- Upper shell of a toy's rolling base; it carries a swaying figure on two pins. Datum: floor, mid-plane; x rearward, z up.
- Chassis plate: top at z 13.5. Its screws come from below at (-38, ±33), (35.5, ±35), (78.5, ±23.8), through tubes that rise to z 16.6 and take this shell's bosses 1 mm deep.
- Leg pins: 3 mm steel, fore and aft at y ±33, z 53. Each leg straddles its support with a 16.8 mm gap, x -20.4 to -3.6.
- Worst load: 166 N sideways on the left pin.
- Upright motor at (2, 0): 20.4 mm across, terminals up to z 70, two 0.9 mm wires beside it.
- Left leg's tail passes down at x -2 to 6, y -33, swinging 12 degrees each way.
- Light dome, 54.6 mm across, at (56, 0), screwed from below at (29.5, ±20).
- Side lenses 34 mm across at x -6.5, z 28, each with a strip along the base's side, z 16.5 to 28, x -44.5 to 32 at its top; tail lens 30 mm wide, up to z 34.
- Trailing axle, 2 mm, at x 67.5, z 7.5, needs holding down.
- Figure's hips pass above z 82; its knees swing to 15 mm from the motor's axis at about z 73. Base within 170 x 135 mm.
- Indoor use; 200,000 a year.

One ABS moulding joins all these places, so pins, motor cover and dome need no brackets. Walls are 1.4 mm and draw upward with 1.5 degrees of draft; only the two pin holes need side cores.

Each leg stands on a hollow post 16 mm long with a round top of 4.5 mm radius. Its end walls are 3.2 mm thick, because they alone hold the pin. The post stands up to 13.7 mm clear: 166 N x 13.7 / 197 mm³ = 12 MPa in bending. Ribs below carry this into the deck. The holes are 2.96 mm, a light press on the pin.

The motor's column tapers from 30 to 26.8 mm across and leaves about 2 mm round the can for its wires. The dome's opening is 55 mm. Two ribs end 0.2 mm above the trailing axle and keep it in its slot. Eight 5 mm bosses take the screws from below, so none shows on top. The inside corners are left sharp, which is a weakness.

The model, in CadQuery:

```python
"""Deck."""

import cadquery as cq
from math import cos, dist, radians, sin, tan

WALL = 1.4
DRAFT, RIB_DRAFT = 1.5, 0.75
PLAY, SLIDE = 0.2, 0.3  # running fits between mouldings: in a bore, in a guide
SNUG = 0.04
LEAD_IN, SOFT = 0.3, 1.4  # chamfer at a fit; radius of an outer edge
FAR = 400  # beyond any piece
SIDES = 1, -1
SCREW_PILOT = 1.84
PILOT_DRAFT = 0.6
BOSS_D = 5
SPIGOT = 1
LEG_Y = 33
SWAY_Z = 53
TRAIL_X = 67.5
TRAIL_WHEEL_R = 7.5
RIM_Z = 13.5
SIDE = [(-49, 47.5), (-27, 49.5), (11, 49.5), (44, 41.5)]
HULL = [(*SIDE[0], 33), (-49, 15, 35), (*SIDE[1], 38.5), (-27, 15, 38.5), (*SIDE[2], 38.5), (11, 15, 38.5), (*SIDE[3], 31), (44, 15, 31)]
NOSE = [(-55.5, 3, 31.5), (-54.3, 9, 32), (-49.5, 20, 32), (-53, 3, 34), (-48.5, 17, 35.4), (-43, 17, 35.4), (-43, 20, 32), (-43, 3, 35.4)]
NOSE_STRIP = [(-55.9, 1.5, 31.7), (-53.2, 1.5, 34.5), (-51.5, 1.5, 34.5)]
NOSE_BROW = [(-54.2, 3.2, 33.6), (-51, 3.2, 35.6), (-47.4, 14.4, 36.4), (-50.8, 14.4, 34), (-55, 2.6, 31.4), (-49.4, 2.6, 33.4), (-45.6, 15, 34.4), (-51.4, 15, 31.4)]
TOE = [(-64.5, 20.5, 20), (-62.5, 17.5, 20), (-59.5, 42, 20), (-57, 45.5, 21), (-50, 47.8, 23), (-62.8, 21, 22.3), (-58, 41.5, 22.3),
       (-48.5, 15.5, 36), (-44, 47, 36), (-41, 15, 36), (-33, 47.8, 36.4)]
CLAWS, CLAW_W, CLAW_SKEW = [(-63.1, 26.5), (-61, 35.5)], 3.6, 13  # grooves in the toes' fronts
CLAW = [(-2, 10), (1, 10), (1.4, 20.6), (6.6, 24), (6.8, 30), (-2, 30)]  # (depth, z)
POCKET = [(-45.5, 26, 30), (-43.5, 42.5, 30), (-47, 24.5, 32.5), (-44, 44, 32.5), (-48, 20.5, 41), (-44.3, 45.3, 41), (-34, 26, 30), (-34, 42.5, 30), (-17.5, 20.5, 41), (-17.5, 45.3, 41)]
TOE_NOTCH = [(x, y, z) for x in (-56, -42) for y, z in ((25, 32.5), (43.5, 32.5), (21, 39), (45, 39))]
DISH_X, DISH_W, DISH_STEPS = -5, 19.5, [(38, 35, 36.3, 37.6), (30, 37, 27.5, 39.6), (21, 39, 18.5, 41.2)]  # radius and height at the foot and at the top
BADGE = [(-51, 0, 34.5), (-45, 8.5, 34.5), (-38, 0, 34.5), (-47, 0, 37.2), (-44, 4.5, 37.4), (-41, 0, 38)]
HUMP, HUMP_Z = [(-21, 23), (9, 23), (9, 47.5), (-21, 47.5)], 43.3  # under each shin
COLUMN_AT, COLUMN = (2, 0), [(20, 0), (20, 15), (75.2, 13.4), (75.2, 0)]  # (z, radius)
COLUMN_RIM = [(75.2, 13.4), (76, 12.8), (76, 11.8), (75.2, 11.4)]
GATE_PAD_D = 4  # in the column's top, level with its rim
PLINTH, PLINTH_Z, PLINTH_BLEND = [(-14, 8), (-7.3, 15.7), (11, 15.7), (17, 8)], 58, 1.8  # the column's faceted lower part
DOME_AT = (56, 0)
DOME_R = 27.1
DOME_FOOT = 42
DOME_EARS = (29.5, 20)
COLLAR_R, COLLAR_Z = 31, 49.5
HOUSING = [(9, 11), (17, 27), (39, 33), (55, 31)]
STERN, STERN_Z = [(70, 21), (85.5, 18.5)], 36
FENDER = [(39, 39.5, 27.5), (39, 14, 29), (66, 42.5, 19), (69, 42.5, 18.5), (85, 37, 18.5), (85.3, 14, 19), (73, 30, 26), (73, 14, 26), (52, 36, 28)]
FENDER_RIBS = [[(58.5, 29, 28.2), (60.3, 34.5, 27.3), (63, 39.2, 23.4)], [(65.5, 28, 27.5), (67, 32, 26.8), (70, 37.2, 23.1)]]  # points along each crest
LENS_AT = (-6.5, 28)
LENS_R = 17
LENS_T = 1.3
ARCH_R, ARCH_Y = 20.5, (43, 54.3)
RAIL_Z, WINDOW_Z, WINDOW_X, WINDOW_SLANT = 16.5, 28, (-44.5, 32), 0.2
TAIL_LIGHT_W, TAIL_LIGHT_Z, TAIL_LIGHT_X = 15, 34, (82, 89)
KEEPER = (31.7, 33.7)
BASE_SEAM, BASE_SCREWS, STERN_SCREW = 16.6, [(-38, 33), (35.5, 35)], (78.5, 23.8)
BASE_PILOTS = (12.5, 15.5, 5.3)  # how deep the bosses of these screws are cored
SHAFT_D = 2
POST_X, POST_W, POST_END, POST_RIB_Z = (-20, -4), 9, 3.2, 35.5  # the deck's leg posts, their end walls and the ribs under these
PIVOT_D = 3
TAIL_X = (0.4, 6)
TAIL_ROOT = (-3, 16)
TAIL_SLOT = 17.6


def convex(planes):
    """The solid behind all these planes, each an outward normal and its distance from the origin."""
    planes = list({tuple(round(v, 6) for v in (*n.toTuple(), d)): (n, d) for n, d in planes}.values())
    faces = []
    for normal, reach in planes:
        across = normal.cross(cq.Vector(1, 0, 0) if abs(normal.z) > 0.9 else cq.Vector(0, 0, 1)).normalized()
        up = normal.cross(across)
        ring = [(normal * reach + across * u + up * v).toTuple() for u, v in ((FAR, FAR), (-FAR, FAR), (-FAR, -FAR), (FAR, -FAR))]
        for other, limit in planes:
            a, b, c = other.toTuple()
            over = [a * x + b * y + c * z - limit for x, y, z in ring]
            if ring and max(over) > 1e-7:
                steps, ring = list(zip(ring, ring[1:] + ring[:1], over, over[1:] + over[:1])), []
                for p, q, s, t in steps:
                    if s <= 0:
                        ring.append(p)
                    if s * t < 0:
                        ring.append(tuple(i + (j - i) * s / (s - t) for i, j in zip(p, q)))
        ring = [p for p, q in zip(ring, ring[1:] + ring[:1]) if dist(p, q) > 1e-6]
        if len(ring) > 2:
            faces.append(cq.Face.makeFromWires(cq.Wire.makePolygon([cq.Vector(*p) for p in ring], close=True)))
    return cq.Solid.makeSolid(cq.Shell.makeShell(faces))


def hull_planes(corners):
    """The planes of the convex hull of these corners, each an outward normal and its distance from the origin."""
    points, planes = [cq.Vector(*c) for c in corners], []
    for i, a in enumerate(points):
        for j, b in enumerate(points[:i]):
            for c in points[:j]:
                normal = (b - a).cross(c - a)
                if normal.Length < 1e-6:
                    continue
                normal = normal.normalized()
                reach = normal.dot(a)
                heights = [normal.dot(p) - reach for p in points]
                if max(heights) < 1e-6:
                    planes.append((normal, reach))
                elif min(heights) > -1e-6:
                    planes.append((normal * -1, -reach))
    return planes


def rounded(body, radius):
    """This body grown by radius, its edges round."""
    shells = body.shell([], radius).Shells()
    return cq.Solid.makeSolid(max(shells, key=lambda s: s.Area()))


def edge_normals(points):
    """The outward normal and distance of each side of the convex outline round these points."""
    points, ring = sorted({(round(u, 6), round(v, 6)) for u, v in points}), []
    for run in (points, points[::-1]):
        side = []
        for u, v in run:
            while len(side) > 1 and (side[-1][0] - side[-2][0]) * (v - side[-2][1]) - (side[-1][1] - side[-2][1]) * (u - side[-2][0]) < 1e-5:
                side.pop()
            side.append((u, v))
        ring += side[:-1]
    normals = [cq.Vector(q[1] - p[1], p[0] - q[0], 0).normalized() for p, q in zip(ring, ring[1:] + ring[:1])]
    return [(n, n.dot(cq.Vector(*p, 0))) for n, p in zip(normals, ring)]


def leaning(normal, reach, level, lean):
    """The plane through a side of an outline at that level, leaning in upward by lean degrees."""
    return normal * cos(radians(lean)) + cq.Vector(0, 0, sin(radians(lean))), reach * cos(radians(lean)) + level * sin(radians(lean))


def pad(outline, low, high, bevel=0, inset=0, draft=DRAFT):
    """A convex outline raised from low to high, drafted away from its foot, its upper edges bevelled."""
    planes = [(cq.Vector(0, 0, 1), high), (cq.Vector(0, 0, -1), 2 * max(inset, 0) - low)]
    for normal, reach in edge_normals(outline):
        planes.append(leaning(normal, reach, low, draft))
        if bevel:
            planes.append(leaning(normal, reach - bevel, high, 45))
    return convex([(n, d - inset) for n, d in planes])


def facets(corners, inset=0, drafted=True, soft=0):
    """The faceted body over these corners. Drafted: what would hook in the mould runs on to the rim instead."""
    planes = hull_planes(corners)
    if drafted:
        clear = lambda n, d: all(n.x * x + n.y * y + n.z * RIM_Z <= d + 1e-6 for x, y, _ in corners)
        planes = [(n, d) for n, d in planes if n.z > sin(radians(DRAFT)) and clear(n, d)]
        planes += [leaning(n, d, RIM_Z, DRAFT) for n, d in edge_normals([(x, y) for x, y, _ in corners])]
        planes.append((cq.Vector(0, 0, -1), max(inset, 0) + soft - RIM_Z))
    if soft > max(inset, 0):
        body = rounded(convex([(n, d - soft) for n, d in planes]), soft - inset)
    else:
        body = convex([(n, d - inset) for n, d in planes])
    if soft:
        above = cq.Workplane("XY", origin=(0, 0, RIM_Z)).box(FAR, FAR, FAR, centered=(True, True, False))
        body = above.intersect(body).val()
    return body


def cone(at, d, start, end, draft=RIB_DRAFT):
    """An upright round post or hole: d across at start, widening by the draft toward end."""
    height = abs(end - start)
    return cq.Solid.makeCone(d / 2, d / 2 + height * tan(radians(draft)), height, cq.Vector(*at, start), cq.Vector(0, 0, 1 if end > start else -1))


def turned(at, rows, inset=0):
    """A body of revolution about the upright axis through that point, through rows of (z, radius)."""
    normals = [cq.Vector(r - s, w - z, 0).normalized() for (z, r), (w, s) in zip(rows, rows[1:])]
    profile = []
    for (z, r), m, n in zip(rows, [normals[0], *normals], [*normals, normals[-1]]):
        shift = (m + n) * (inset / (1 + m.dot(n)))
        profile.append((r - shift.y, z - shift.x))
    return cq.Workplane("XZ", origin=(*at, 0)).polyline(profile).close().revolve(360, (0, 0, 0), (0, 1, 0)).val()


def both(points):
    """These points and their mirror images across the middle."""
    return [*points, *[(p[0], -p[1], *p[2:]) for p in points if p[1]]]


def sided(points, side):
    return [(p[0], side * p[1], *p[2:]) for p in points]


def oblong(u0, u1, v0, v1):
    return [(u0, v0), (u1, v0), (u1, v1), (u0, v1)]


def rib(outline, start, end):
    """A rib whose free edge has this outline at start; it thickens toward end."""
    return pad(outline, start, end, draft=-RIB_DRAFT)


def pilot(at, mouth, floor):
    """The cored hole for a tapping screw."""
    return cone(at, SCREW_PILOT, mouth, floor, -PILOT_DRAFT)


def footed(corners):
    """These corners, and the points of the rim below them."""
    return [*corners, *[(x, y, RIM_Z) for x, y, _ in corners]]


def group(bodies):
    return cq.Workplane("XY").add(list(bodies))


def lens_round(side, radius, start, end):
    """A round about a side lens's axis."""
    return cq.Workplane("XZ", origin=(LENS_AT[0], side * start, LENS_AT[1])).circle(radius).extrude(-side * (end - start))


def window(side, low):
    """The opening for a side lens's strips, down to low."""
    flare = (WINDOW_Z - low) * WINDOW_SLANT
    corners = [(WINDOW_X[0] - flare, low), (WINDOW_X[1] + flare / 2, low), (WINDOW_X[1], WINDOW_Z), (WINDOW_X[0], WINDOW_Z)]
    return cq.Workplane("XZ", origin=(0, side * 39.5, 0)).polyline(corners).close().extrude(-side * 20.5).val()


def leg_post(side, inset):
    """Its top is round about the leg's pin, which bears in its thick end walls."""
    r, end, height = POST_W / 2 - inset, POST_END * bool(inset), SWAY_Z - RIM_Z
    lean = height * tan(radians(DRAFT))
    return (
        cq.Workplane("YZ", origin=(0, side * LEG_Y, SWAY_Z))
        .moveTo(r, 0)
        .lineTo(r + lean, -height)
        .lineTo(-r - lean, -height)
        .lineTo(-r, 0)
        .threePointArc((0, r), (r, 0))
        .close()
        .extrude(2 * POST_X[0])
        .intersect(pad(oblong(POST_X[0] - lean + end, POST_X[1] + lean - end, -60, 60), RIM_Z, SWAY_Z + POST_W))
        .val()
    )


def claw(at, side, grow):
    """A groove down a toe's front, in two runs."""
    skew = radians(-side * CLAW_SKEW)
    front = cq.Plane((at[0], side * at[1], 0), (cos(skew), sin(skew), 0), (0, 0, 1))
    width = lambda z: CLAW_W / 2 + (z - RIM_Z) * tan(radians(DRAFT))
    runs = ([*CLAW[:3], (CLAW[2][0], CLAW[-1][1]), CLAW[-1]], [(CLAW[0][0], CLAW[2][1] - 0.5), *CLAW[2:]])
    return [facets([front.toWorldCoords((x, way * (width(z) - 0.1 * k), z)).toTuple() for x, z in run for way in SIDES], -grow, drafted=False) for k, run in enumerate(runs)]


def pivot_hole(side):
    """A plain hole for the leg's pin, with a lead-in at its mouth."""
    r, depth = (PIVOT_D - SNUG) / 2, POST_X[1] - POST_X[0] + 0.5
    return (
        cq.Workplane("XY", origin=(POST_X[1], side * LEG_Y, SWAY_Z))
        .polyline([(0.1, 0), (0.1, r + LEAD_IN + 0.1), (-LEAD_IN, r), (-depth, r), (-depth, 0)])
        .close()
        .revolve(360, (0, 0, 0), (1, 0, 0))
        .val()
    )


def deck_skin(inset):
    # the rings round the column
    dish = (
        cq.Workplane("XY")
        .union(group(turned((DISH_X, 0), [(25, 0), (25, foot_r), (foot_z, foot_r - 0.3), (top_z, top_r), (top_z, 0)], inset) for foot_r, foot_z, top_r, top_z in DISH_STEPS))
        .intersect(pad(oblong(-60, 20, -DISH_W, DISH_W), RIM_Z, RIM_Z + 40, inset=inset))
    )
    deck = (
        cq.Workplane("XY")
        .union(group([*(facets(footed(both(corners)), inset) for corners in (HULL, NOSE)),
                      *(facets(footed(sided(corners, side)), inset, soft=SOFT) for corners in (TOE, FENDER) for side in SIDES)]))
        .cut(group([*(facets(sided(corners, side), -inset, drafted=False) for corners in (POCKET, TOE_NOTCH) for side in SIDES),
                    *(run for at in CLAWS for side in SIDES for run in claw(at, side, inset))]))
        .union(group([dish.val(), turned(COLUMN_AT, COLUMN, inset), pad(both(PLINTH), RIM_Z, PLINTH_Z, 0.6, inset),
                      cone(DOME_AT, 2 * (COLLAR_R - inset), RIM_Z - inset, COLLAR_Z - inset, -DRAFT),
                      pad(both(HOUSING), RIM_Z, COLLAR_Z, 1, inset), pad(both(STERN), RIM_Z, STERN_Z, 1, inset),
                      *(pad(sided(HUMP, side), RIM_Z, HUMP_Z, 5, inset) for side in SIDES),
                      *(leg_post(side, inset) for side in SIDES)]))
    )
    for side in SIDES:  # wheel arches, and their openings for the lenses
        span = lambda end: pad(oblong(-40, 30, *sorted((side * (ARCH_Y[0] - 0.4 + inset), side * end))), RIM_Z, RIM_Z + 40)
        deck = deck.union(lens_round(side, ARCH_R - inset, 30, 60).intersect(span(ARCH_Y[1] + 0.4 - inset)))
        if inset:
            deck = deck.union(lens_round(side, LENS_R + PLAY, 30, 60).intersect(span(ARCH_Y[1] + 2 * inset)))
    return deck


def make_deck():
    keeper = oblong(TRAIL_X - BOSS_D / 2, TRAIL_X + BOSS_D / 2, *KEEPER)
    keeper_z = TRAIL_WHEEL_R + SHAFT_D / 2 + PLAY
    boss_z, dish_z = BASE_SEAM - SPIGOT, DISH_STEPS[-1][-1]
    bosses = [(at, depth) for place, depth in zip([*BASE_SCREWS, STERN_SCREW], BASE_PILOTS) for at in both([place])]
    room = deck_skin(WALL).cut(group([
        *(cone(at, BOSS_D, boss_z, COLLAR_Z) for at, _ in bosses),
        *(rib(sided(keeper, side), keeper_z, STERN_Z) for side in SIDES),
        *(cone(at, BOSS_D, DOME_FOOT + LENS_T, COLLAR_Z) for at in both([DOME_EARS])),
        *(rib(sided(oblong(x, x + way * 2, HUMP[0][1] - 3, ARCH_Y[0] + 2), side), POST_RIB_Z, LENS_AT[1] + ARCH_R) for side in SIDES for x, way in zip(POST_X, SIDES)),
    ]))
    return (
        deck_skin(0)
        .union(group([turned(COLUMN_AT, COLUMN_RIM)]))
        .union(group([
            cone(COLUMN_AT, GATE_PAD_D, COLUMN_RIM[1][0], COLUMN_RIM[0][0] - 0.1, 45),
            facets(both(BADGE), drafted=False),
            facets(footed(both(NOSE_STRIP))),
            *(facets(sided(NOSE_BROW, side), drafted=False) for side in SIDES),
            pad(both(PLINTH), dish_z - 0.5 - WALL, dish_z - 0.5 + PLINTH_BLEND, PLINTH_BLEND, -0.7),
            *(facets([(x + way * half, side * (y + half - 0.8), z - drop) for x, y, z in crest for half, drop in ((0.8, 0), (1.5, 3)) for way in SIDES], drafted=False)
              for crest in FENDER_RIBS for side in SIDES),
        ]))
        .cut(room)
        .union(group(rib(sided(keeper, side), keeper_z, RAIL_Z) for side in SIDES))  # hold the trailing axle down
        .cut(group([
            *(window(side, RIM_Z - 1) for side in SIDES),
            cq.Workplane("XY", origin=(*DOME_AT, COLLAR_Z - WALL - 1)).circle(DOME_R + 2 * PLAY).extrude(WALL + 2).val(),
            pad(oblong(TAIL_LIGHT_X[0], 95, -TAIL_LIGHT_W - 0.6, TAIL_LIGHT_W + 0.6), RIM_Z - 1, TAIL_LIGHT_Z, draft=RIB_DRAFT),
            rib(oblong(TAIL_ROOT[0] + 0.3, TAIL_X[1] + 2 * SLIDE, -LEG_Y - TAIL_SLOT / 2, -LEG_Y + TAIL_SLOT / 2), 36, 45),
            *(pilot(at, boss_z, boss_z + depth) for at, depth in bosses),
            *(pilot(at, DOME_FOOT + LENS_T, COLLAR_Z - 0.95) for at in both([DOME_EARS])),
            *(pivot_hole(side) for side in SIDES),
        ]))
    )


result = make_deck()
```
